The contacts of a circuit breaker are pushed shut by a folding pair of links. This pin joins the two upper links to the cradle, the lever that lets them go on a trip.

- The cradle is 3 mm thick, lies in the middle plane and has a 5 mm bore.
- A link lies on each side, from 1.8 to 3.8 mm from the middle plane, with a 4 mm bore.
- The links must move as one and swing about 37° on the cradle without rubbing on it.
- Springs sweep past 4.4 mm from the middle plane on both sides.
- In a short circuit the pin briefly carries about 880 N (estimated): 690 N from the lower links and 186 N from the springs.
- The joint is greased and has to stay tight over the breaker's life.
- The yearly need is 2,000.

Something has to turn and something has to be fixed. I let the pin turn in the cradle and press it into both links, which ties them together as one piece.

The middle is 4.9 in the 5 bore and 3.6 long. Its shoulders keep the links 0.3 clear of the 3 thick cradle on each side. The ends are 4.03 for a press fit in the 4 bores, and finish flush with the links at 3.8. A rivet head or a clip there would have only 0.6 before the springs hit it.

At 880 N the two ends see 880 / (2 x 12.8) = 34 MPa in shear, and the cradle's bore 880 / (4.9 x 3) = 60 MPa of pressure. That is modest, but the load comes as a shock, so the pin is heat-treated 42CrMo4. It is turned from bar, then blackened.

The part in build123d (millimetres):

```python
"""Link pin."""

from build123d import *

XZ = Plane.XZ
PRESS, RUN = 0.03, 0.1  # interference and play of pins
KNEE_D = 5
PIN_D = 4
LINK_T = 2
UPPER_LINK_Y = 1.8


def lathe(profile):
    """Revolves (radius, z) corners about Z."""
    with BuildSketch(XZ) as sketch:
        with BuildLine():
            Polyline(profile, close=True)
        make_face()
    revolve(sketch.sketch, Axis.Z)


def other_end(corners):
    return [(r, -z) for r, z in corners[::-1]]


def link_pin_profile():
    """Its middle turns in the cradle; its ends are pressed into the upper links and end flush, as the main springs sweep over them."""
    middle, shank, end = (KNEE_D - RUN) / 2, (PIN_D + PRESS) / 2, UPPER_LINK_Y + LINK_T
    half = [(middle, UPPER_LINK_Y), (shank, UPPER_LINK_Y), (shank, end - 0.2), (shank - 0.2, end), (0, end)]
    return other_end(half) + half


profile = link_pin_profile()

with BuildPart() as piece:
    lathe(profile)

result = piece.part
```
